This housing joins a mower's wheel axle and gearmotor to the side of its chassis. Distances run outward from the gasket face.
- Chassis: face at −1.2 mm, 66 x 60 mm; 3.9 mm screws at (±27, ±24); a 1.5 mm sheet gasket between.
- Gearbox on the inside: 22 mm pilot, 2 mm high; four M3 screws on a 36 mm circle, at 45°.
- Axle: 12 mm, with bearings 21 x 5 mm at 2 to 7 and 13 to 18, and a lip seal 22 x 5 mm from 21.
- Wheel: its middle is at 38.3. It turns beyond 17.8, except for a recess 31 mm across that reaches to 28.
- Load: 76 N at the wheel; 6 N m from the gearbox.
- Mud and hose water outside.
- Required: 60,000 a year, two per mower.

The bearings are close together and the wheel overhangs them, so 76 N at the wheel becomes 76 × 33.8 / 11 = 234 N at the outer one. Its seat must stay round and stiff, hence PA6 with 30% glass, injection moulded.

A central neck 27 mm across holds both bearings and the seal, with about 3 mm of wall at the bearings. It reaches to 26 mm, inside the wheel's recess. The seats are 0.09 mm under the bearings' size, for a press fit. Two core pins form the bore from both ends and meet between the bearings.

The 22.1 mm bore for the gearbox's pilot runs straight to 2.1 mm, and a cone leads from there to the bearing's seat at 2.9 mm. If the bore narrowed from 1.7 mm on, the edge of the 2 mm pilot would strike that cone and hold the gearbox about 0.2 mm off. The longer bore leaves the inner bearing 4.1 mm of seat.

Around the neck is a tray 17 mm deep with a 3.5 mm floor and thin walls, tied to it by four ribs. That is stiff without a thick lump that would sink. Four feet pass the gasket and stand on the chassis, so the gasket is always squeezed from 1.5 to 1.2 mm.

The model, in CadQuery:

```python
"""Axle housing."""

import math
import cadquery as cq

DRAFT = 1
BIG = (3.9, 3.1, 4.4, 8)
WALL = 3.5
PAD_W = 66
PAD_H = 60
PAD_SCREW = (27, 24)
GASKET = 1.2
GEAR_PCD = 36
HOUSING_L, NECK_L, AXLE_BEARINGS, AXLE_SEAL = 17, 26, (2, 13), 21


def tan(degrees):
    return math.tan(math.radians(degrees))


def pad_screws(z):
    return cq.Workplane("XY", origin=(0, 0, z)).rarray(2 * PAD_SCREW[0], 2 * PAD_SCREW[1], 2, 2)


def pad_face(z0, z1, grow=0.0, draft=DRAFT):
    """The pad's outline at z0, grown by an even margin and drawn to z1; it narrows on the way by the draft."""
    sections = [
        cq.Sketch().rect(PAD_W + 2 * g, PAD_H + 2 * g).vertices().fillet(6 + g).moved(cq.Location((0, 0, z)))
        for z, g in ((z0, grow), (z1, grow - (z1 - z0) * tan(draft)))
    ]
    return cq.Workplane("XY").placeSketch(*sections).loft(ruled=True)


inner, outer = AXLE_BEARINGS
housing = pad_face(0, HOUSING_L, -0.3).cut(pad_face(WALL, HOUSING_L + 1, -2.2, -0.6))

root = cq.Workplane("XY", origin=(0, 0, 1))
housing = (
    housing
    .union(root.circle(27.2 / 2).extrude(NECK_L - 1, taper=1))
    .union(root.rect(2 * 31.5, 2).extrude(HOUSING_L - 3, taper=0.6))
    .union(root.rect(2, 2 * 28.5).extrude(HOUSING_L - 3, taper=0.6))
)

# feet that stand on the chassis and set the gasket's squeeze; seats of the gearbox pilot, two bearings 6801 and the lip seal
housing = housing.union(pad_screws(1).circle(7.4 / 2).extrude(-(1 + GASKET), taper=0.7))

# the pilot's bore is straight past the pilot's 2 mm, so that the gearbox seats on its face
seats = (
    cq.Workplane("XZ")
    .polyline([
        (0, -1), (11.05, -1), (11.05, inner + 0.1), (10.455, inner + 0.9), (10.455, inner + 5),
        (9.3, inner + 5), (9.45, outer), (10.455, outer), (10.455, outer + 4.7), (10.65, outer + 5.2),
        (10.7, AXLE_SEAL), (10.88, AXLE_SEAL), (10.96, NECK_L - 0.5), (11.4, NECK_L), (0, NECK_L),
    ])
    .close()
    .revolve(360, (0, 0, 0), (0, 1, 0))
)
housing = (
    housing
    .cut(seats)
    .cut(pad_screws(-GASKET).circle(BIG[2] / 2).extrude(WALL + GASKET))
    .cut(cq.Workplane("XY").polarArray(GEAR_PCD / 2, 45, 360, 4).circle(3.4 / 2).extrude(WALL))
)

result = housing
```
